Needed: 200,000 gear cases a year, two per robot vacuum. Each houses the gears of a sweeping brush and guides the brush's shaft through the robot's floor.

Datum: the brush axis; x toward the motor, z up from the ground.

- Output gear: acetal, 25.7 across, underside at z 20.2. Its shaft points down and tapers from 7.15 at z 20 to 6.9 at z 8.3.
- Idler: 23.7 across, on a steel pin 2 × 14 at x 15, standing from z 14 to 28, its top end in the lid.
- Motor pinion at x 29, coming down through a lid that closes the case at z 28.4.
- Chassis: floor from z 9 to 12 with a 10.6 hole on the axis; two screw posts at (10.5, ±18.5), tops at z 26.4, for 2.9 screws.
- Felt ring: 14 across with a 7 bore, from z 8.3 to 9.3, glued to the case round the shaft; it keeps hair and grit out of the bearing.

The brush turns at 150 rpm with 0.03 N m, 0.1 when it jams. Hair and grit lie below the floor.

An acetal shaft runs well in nylon, so a PA6 case can be its own bearing and needs no bushes. It is injection moulded, with the outside and sleeve in one half of the mould and the gear room in the other.

The sleeve runs from inside the case to z 9.3, just inside the floor hole. That gives a journal nearly 11 mm long, with about 0.12 mm of clearance a side; its bore tapers with the shaft. The length matters because the brush pushes sideways below it. A pad round the bore stands 0.5 mm above the case floor and carries the gear's hub, so the teeth never rub.

The idler's pin is pressed into a boss that goes on below the floor to z 14, for 5.3 mm of grip between the hole's lead-in and the pin's chamfer. At a jam the output teeth push with 0.1 / 0.0125 = 8 N, which the boss shares with the lid.

The outline is a slot shape of 15 mm radius with 1.4 mm walls. Two ears 2 mm thick lie on the posts.

The model, in build123d:

```python
"""Brush case."""

from math import atan2, acos, cos, degrees, hypot, radians, sin, tan
from build123d import *

WALL = 2
THIN = 1.6
DRAFT = 1
RIB_DRAFT = 0.6
CLEAR = 3.2
FLOOR_Z = 9
BRUSH_MODULE, BRUSH_PINION, BRUSH_CLUSTER, BRUSH_OUTPUT = 0.5, 10, 46, 50
BRUSH_STAGE = BRUSH_MODULE * (BRUSH_PINION + BRUSH_OUTPUT) / 2
BRUSH_SPAN = BRUSH_STAGE + BRUSH_MODULE * (BRUSH_PINION + BRUSH_CLUSTER) / 2
BRUSH_CASE_R, BRUSH_CASE_Z, BRUSH_LID_Z, BRUSH_EAR = 15, 18, 28.4, (10.5, 18.5)
ADD = Mode.ADD
CUT = Mode.SUBTRACT
ON_FLOOR = (Align.CENTER, Align.CENTER, Align.MIN)


def polar(r, angle, x=0, y=0):
    return (x + r * cos(radians(angle)), y + r * sin(radians(angle)))


def pairs(places):
    """Each place at -y, then at +y."""
    return [(x, side * y) for x, y in places for side in (-1, 1)]


def tapered(sketch, height, draft=DRAFT, mode=ADD, both=False):
    """Extrudes a sketch along +x, -y or +z, its sides leaning in by the draft; both: mirrored in y too."""
    solids = []
    for face in sketch.faces():
        way = face.normal_at()
        way *= 1 if (way.X - way.Y + way.Z) * height > 0 else -1
        solid = Solid.extrude(face, way * abs(height))
        if draft:
            sides = [f for f in solid.faces() if abs(f.normal_at().dot(way)) < 0.5]
            solid = solid.draft(sides, Plane(face.center(), z_dir=way), draft)
        solids += [solid, solid.mirror(Plane.XZ)] if both else [solid]
    add(solids, mode=mode)


def pegs(places, d, z0, z1, draft=RIB_DRAFT, mode=ADD):
    """Round posts or holes, d across at their tip z1 and wider at z0."""
    tip, root = d / 2, d / 2 + abs(z1 - z0) * tan(radians(draft))
    with Locations([(x, y, min(z0, z1)) for x, y in places]):
        if draft:
            Cone(*((root, tip) if z1 > z0 else (tip, root)), abs(z1 - z0), align=ON_FLOOR, mode=mode)
        else:
            Cylinder(tip, abs(z1 - z0), align=ON_FLOOR, mode=mode)


def holes(places, d, z0, z1, lead=0):
    """Pin holes from z0 to z1, with a lead-in at z0."""
    pegs(places, d, z0, z1, 0, CUT)
    if lead:
        pegs(places, d - 0.2, z0, z0 + (lead + 0.1) * (1 if z1 > z0 else -1), 45, CUT)


def oval(r0, r1, end, z, start=(0, 0)):
    """Two circles and their tangents."""
    span, way = hypot(end[0] - start[0], end[1] - start[1]), degrees(atan2(end[1] - start[1], end[0] - start[0]))
    side = degrees(acos((r0 - r1) / span))
    a, b, c, d = polar(r0, way + side, *start), polar(r0, way - side, *start), polar(r1, way - side, *end), polar(r1, way + side, *end)
    with BuildSketch(Plane.XY.offset(z)) as sketch:
        with BuildLine():
            ThreePointArc(a, polar(r0, way + 180, *start), b)
            Line(b, c)
            ThreePointArc(c, polar(r1, way, *end), d)
            Line(d, a)
        make_face()
    return sketch.sketch


O = [(0, 0)]
BRUSH_FLOOR = BRUSH_CASE_Z + THIN
BRUSH_GEAR_Z = (BRUSH_FLOOR + 0.6, BRUSH_FLOOR + 4.4)
BRUSH_PIN, BRUSH_PIN_Z = [(BRUSH_STAGE, 0)], BRUSH_CASE_Z - 4


def brush_outline(inset, z):
    return oval(BRUSH_CASE_R - inset, BRUSH_CASE_R - inset, (BRUSH_SPAN, 0), z)


with BuildPart() as case:
    tapered(brush_outline(0, BRUSH_LID_Z), BRUSH_CASE_Z - BRUSH_LID_Z)
    pegs(pairs([BRUSH_EAR]), 8, BRUSH_LID_Z, BRUSH_LID_Z - WALL)
    holes(pairs([BRUSH_EAR]), CLEAR, BRUSH_LID_Z, BRUSH_LID_Z - WALL)
    tapered(brush_outline(1.4, BRUSH_LID_Z), BRUSH_FLOOR - BRUSH_LID_Z, mode=CUT)
    pegs(O, 10.2, BRUSH_CASE_Z + 1, FLOOR_Z + 0.3)
    pegs(O, 10, BRUSH_CASE_Z + 1, BRUSH_GEAR_Z[0] - 0.1)
    pegs(O, 7.15, BRUSH_GEAR_Z[0], FLOOR_Z, mode=CUT)
    pegs(BRUSH_PIN, 4.4, BRUSH_CASE_Z + 1, BRUSH_GEAR_Z[0] - 0.4)
    pegs(BRUSH_PIN, 5, BRUSH_CASE_Z + 1, BRUSH_PIN_Z)
    holes(BRUSH_PIN, 1.97, BRUSH_GEAR_Z[0] - 0.4, BRUSH_PIN_Z, 0.3)

result = case.part
```
